- Anchors the fixed end of one of two lifting chains in a pallet truck's mast.
- Datum: the rear face of a vertical steel bulkhead, 15 mm thick.
- The chain pulls straight up, 20 mm behind that face.
- The chain's anchor has an M12 stud, 70 mm long, pointing down. It needs 25 mm of take-up above the lug, one nut on top, and two nuts 10.8 thick below. Nuts are 18 across flats.
- Behind the lug, a crossbar of the moving mast passes 46 mm from the bulkhead.
- Load: 6.6 kN at every full lift, some 150,000 times; 13.2 kN if the other chain goes slack.
- Quantity: 600 a year.

The pull is close to the bulkhead, so a short horizontal bracket is enough: S355 plate, laser cut with its 13.5 hole, then welded on.

The stud sets the thickness. Take-up and two nuts leave about 23 of its 70 mm, and 20 plate fits. At the root the lug is 70 wide, so 6.6 kN at 20 mm makes 132 N m and 28 N/mm². That is low enough for a fillet weld that is loaded at every lift. With one chain slack it doubles to 57.

Towards the tip the lug narrows to 44, where there is little bending left. It ends 42 from the bulkhead with rounded corners, 4 clear of the passing crossbar.

The part in FreeCAD (millimetres):

```python
"""Chain lug, the way up that it is fitted. x runs rearward from the truck's front, so the bulkhead's rear face is at x = 370; z = 0 is the lug's underside."""

import FreeCAD as App
import Part
from FreeCAD import Vector

CLEAR = {3: 3.4, 4: 4.5, 5: 5.5, 6: 6.6, 8: 9, 10: 11, 12: 13.5}  # clearance holes
BULKHEAD_X = 355
BULKHEAD_T = 15
MAST_BAY = BULKHEAD_X + BULKHEAD_T
CHAIN_H = 12
SHEAVE_X = 435
SHEAVE_TREAD = 78
CHAIN_R = (SHEAVE_TREAD + CHAIN_H) / 2
LUG_T = 20

at = SHEAVE_X - CHAIN_R
corners = [(MAST_BAY, -35), (at + 22, -22), (at + 22, 22), (MAST_BAY, 35)]
outline = Part.makePolygon([Vector(x, y, 0) for x, y in corners + corners[:1]])
lug = Part.Face(outline).extrude(Vector(0, 0, LUG_T))

# round the two upright edges at the rear
rear = [
    e for e in lug.Edges
    if e.CenterOfMass.x > at + 21 and abs(e.CenterOfMass.z - LUG_T / 2) < 0.01
]
lug = lug.makeFillet(10, rear)

lug = lug.cut(Part.makeCylinder(CLEAR[12] / 2, LUG_T + 2, Vector(at, 0, -1)))

result = lug
Part.show(result)
```
